This piece joins a robot joint's reducer to the next link and must carry 230 N m when the brake falls in. Take the link face as z = 0. The link has a 66 mm pilot bore, eight M6 screws on an 80 mm circle, at 9.5° and 28.5° either side of the y axis, and a 5 mm dowel hole at x = -40. The reducer's face lies at z = 9, with a 30 mm recess down to z = 13.2, ten M6 threads on 44 mm starting at 0°, to be loaded to 13 kN each, and two 6 mm pin holes on 56 mm at 18° and 198°. A 26 × 1.5 mm O-ring must shut grease into that recess, and a cable tube with a 20 mm end and 17 mm bore is held in the middle. Stay within 92 mm diameter, because the screws that hold the reducer in its housing, with 7 mm heads on a 100 mm circle, go in past the rim. Yearly need: 1,500.

The screw heads choose the material. The flat under an M6 head may be only 9.38 mm across, so on a 6.6 mm hole it bears on 35 mm², and 13 kN presses with about 370 MPa. That would dent 6061; 7075-T6 yields at some 450 MPa in thick bar, so it holds with about a fifth to spare. The part is round, so I turn it from bar, then drill, tap and ream it.

The disc is 90 mm across and 9 mm thick. A 65.97 mm pilot enters the link, and a 29.97 mm one centres the reducer. Beyond that, a 26 mm nose carries the O-ring and stops short of the recess floor, leaving it a 1.2 mm gland.

The ten reducer screws sit in counterbores from the link side, with 5.5 mm of metal under their heads. At a friction of 0.12 they carry 10 × 13 kN × 0.12 × 22 mm = 343 N m. Two pin holes of 5.98 mm, placed within 0.02 mm, back them up. The tube's 20 mm bore ends at a step, which sets its depth.

The part in CadQuery (millimetres):

```python
"""Large output flange."""

import cadquery as cq

SLIP = 0.03  # off a pilot or a bonded seat
PRESS = 0.02  # on a pressed seat; a bearing's ring takes half of it, as its maker asks
LEAD_IN = 0.5
EDGE = 0.3
CLEARANCE = {2: 2.4, 2.5: 2.7, 3: 3.4, 4: 4.5, 5: 5.5, 6: 6.6, 8: 9}
COUNTERBORE = {2.5: 5.2, 3: 6, 4: 7.5, 5: 9, 6: 11}

pilot = (66, 3)  # diameter, length
link_circle = 80
link_screw = 6
dowel = (5, 10)
dowel_proud = 4
case = 90
output = 9  # thickness of the output flange
hub_pilot = (30, 3)
hub_circle = 44
hub_screws = 10
hub_screw = 6
hub_dowel = (6, 12)  # half in the flange, half in the reducer
hub_dowel_circle = 56
hub_seal = (26, 1.5)  # O-ring: bore, cord
tube = 17  # bore
tail_bearing = 20

LINK_ROW, LINK_PITCH = 4, 19  # screws and degrees, on either side of a link face
O_RING_SQUEEZE = 0.2  # share of the cord
STEP = 1.5  # of the pilots between gear, carrier and end plate
HUB_DOWELS = 2

dowel_seat = dowel[1] - dowel_proud
hub_gland = hub_seal[1] * (1 - O_RING_SQUEEZE)
hub_dowel_angle = 180 / hub_screws
hub_seal_at = output + hub_pilot[1]
nose_end = hub_seal_at + hub_gland - EDGE
tube_at = STEP - pilot[1]


def from_above(z):
    return cq.Workplane("XY", origin=(0, 0, z))


def from_below(z):
    return cq.Workplane(cq.Plane((0, 0, z), (1, 0, 0), (0, 0, -1)))


flange = from_above(0).circle(case / 2).extrude(output).edges("%CIRCLE").chamfer(EDGE)
spigot = from_below(0).circle((pilot[0] - SLIP) / 2).extrude(pilot[1]).faces("<Z").edges().chamfer(LEAD_IN)
hub = from_above(output).circle((hub_pilot[0] - SLIP) / 2).extrude(hub_pilot[1]).faces(">Z").edges().chamfer(EDGE)
# The nose on the hub's pilot carries the O-ring that shuts the reducer's cup.
nose = from_above(hub_seal_at).circle(hub_seal[0] / 2).extrude(nose_end - hub_seal_at)

part = (
    flange.union(spigot)
    .union(hub)
    .union(nose)
    .copyWorkplane(from_above(nose_end))
    .cboreHole(tube, tail_bearing, nose_end - tube_at)
)
part = part.faces("<Z").edges(cq.selectors.RadiusNthSelector(0)).chamfer(EDGE)
part = part.faces(">Z").edges(cq.selectors.RadiusNthSelector(0)).chamfer(LEAD_IN)

# Two rows, where a ball-ended key reaches them from the lid's opening, past a fitted drive.
row_angle = LINK_PITCH * (LINK_ROW - 1)
for middle in (90, 270):
    part = (
        part.copyWorkplane(from_below(0))
        .polarArray(link_circle / 2, middle - row_angle / 2, row_angle, LINK_ROW)
        .hole(link_screw)
    )

part = (
    part.copyWorkplane(from_below(0))
    .pushPoints([(-link_circle / 2, 0)])
    .hole(dowel[0], dowel_seat)
    .copyWorkplane(from_below(-pilot[1]))
    .polarArray(hub_circle / 2, 0, 360, hub_screws)
    .cboreHole(CLEARANCE[hub_screw], COUNTERBORE[hub_screw], hub_screw + LEAD_IN)
    .copyWorkplane(from_above(output))
    .polarArray(hub_dowel_circle / 2, hub_dowel_angle, 360, HUB_DOWELS)
    .hole(hub_dowel[0] - PRESS, hub_dowel[1] / 2)
)

result = part
```
